The front of our tracked robot turns its rubber track around pairs of free-running wheels. You have one of these wheels.

- The track's inner face lies 62.5 mm from the axle's centre.
- Measured from the track's middle, the guide lugs end at 42 mm and the track's edge is at 75. The wheel runs between them; its bearings are centred at 59.
- Two sealed bearings, 12 x 32 x 10, are used, with a 2 mm shim between their inner rings. Clamping parts touch only the inner rings.

One wheel may take 1.9 kN when it strikes a kerb. The robot has a tight mass limit and eight of these wheels, so aim for less than 0.4 kg each. Mud and grit get in and have to get out again. 1,600 a year, without money for casting patterns.

A solid disc of this size would weigh about 0.93 kg, over twice the target. So I keep a rim, a thin web and a hub, which comes to 0.33 kg in 6061. Rim and bearing seats are turned from solid, and the web is milled from both sides.

The rim is 125 mm across and 28 mm wide. It leaves 3 mm to the lugs and 2 mm to the track's edge. It is 5 mm thick and overhangs the 8 mm web by 10 mm. Under 1.9 kN each overhang takes about 680 N; spread over 60 mm of arc, that bends it at 14 MPa.

The hub is 22 mm wide, for two bearings and the shim, and 44 mm across, which leaves 6 mm around the seats. The bearings are pressed in from both sides against a 2 mm rib.

Six 22 mm holes in the web let mud through. On an 80 mm circle they keep 6.5 mm to the rim and 7 mm to the hub. Tumbling breaks their edges.

The model, in build123d:

```python
"""Idler wheel. z runs along the axle; z = 0 is midway between the bearings, 59 mm from the track's middle."""

import math
from build123d import *

def polar(length, angle, start=(0, 0)):
    return (start[0] + length * math.cos(math.radians(angle)), start[1] + length * math.sin(math.radians(angle)))


def heading(a, b):
    return math.degrees(math.atan2(b[1] - a[1], b[0] - a[0]))


LEAD_IN = 0.5
BEARINGS = {"6201": (12, 32, 10, 18.4), "6004": (20, 42, 12, 27), "6005": (25, 47, 12, 32)}  # bore, outside, width, inner ring
SEAT = {size: outside - 0.012 for size, (_, outside, _, _) in BEARINGS.items()}  # M7
WHEEL_BEARING_W = BEARINGS["6201"][2]
IDLER_D = 125
IDLER_W = 28
IDLER_RIM = 5
IDLER_WEB = 8
IDLER_HUB_D = 44
IDLER_HOLES = 6
IDLER_HOLE_D = 22
IDLER_PCD = 80
WHEEL_W = 22
WHEEL_SHOULDER = 28
IDLER_EDGE = 1.5


def half_section(points):
    """Half the section of a turned piece, from (diameter, z) corners; a third number chamfers a corner."""
    corners, plain = [], [(p[0] / 2, p[1]) for p in points]
    for k, point in enumerate(points):
        neighbours = (plain[k - 1], plain[(k + 1) % len(plain)])
        corners += [polar(point[2], heading(plain[k], n), plain[k]) for n in neighbours] if len(point) > 2 else [plain[k]]
    return Plane.XZ * Face(Wire.make_polygon(corners))


def wheel_section(rim):
    """A wheel with a seat for a 6201 bearing on each side; rim: its corners from the hub's face outward."""
    half = [(WHEEL_SHOULDER, WHEEL_W / 2 - WHEEL_BEARING_W), (SEAT["6201"], WHEEL_W / 2 - WHEEL_BEARING_W), (SEAT["6201"], WHEEL_W / 2, LEAD_IN), *rim]
    return half_section(half + [(p[0], -p[1], *p[2:]) for p in half[::-1]])


inside = IDLER_D - 2 * IDLER_RIM
with BuildPart() as wheel:
    revolve(wheel_section([(IDLER_HUB_D, WHEEL_W / 2), (IDLER_HUB_D, IDLER_WEB / 2), (inside, IDLER_WEB / 2), (inside, IDLER_W / 2), (IDLER_D, IDLER_W / 2, IDLER_EDGE)]), Axis.Z)
    with PolarLocations(IDLER_PCD / 2, IDLER_HOLES):
        Hole(IDLER_HOLE_D / 2)

result = wheel.part
```
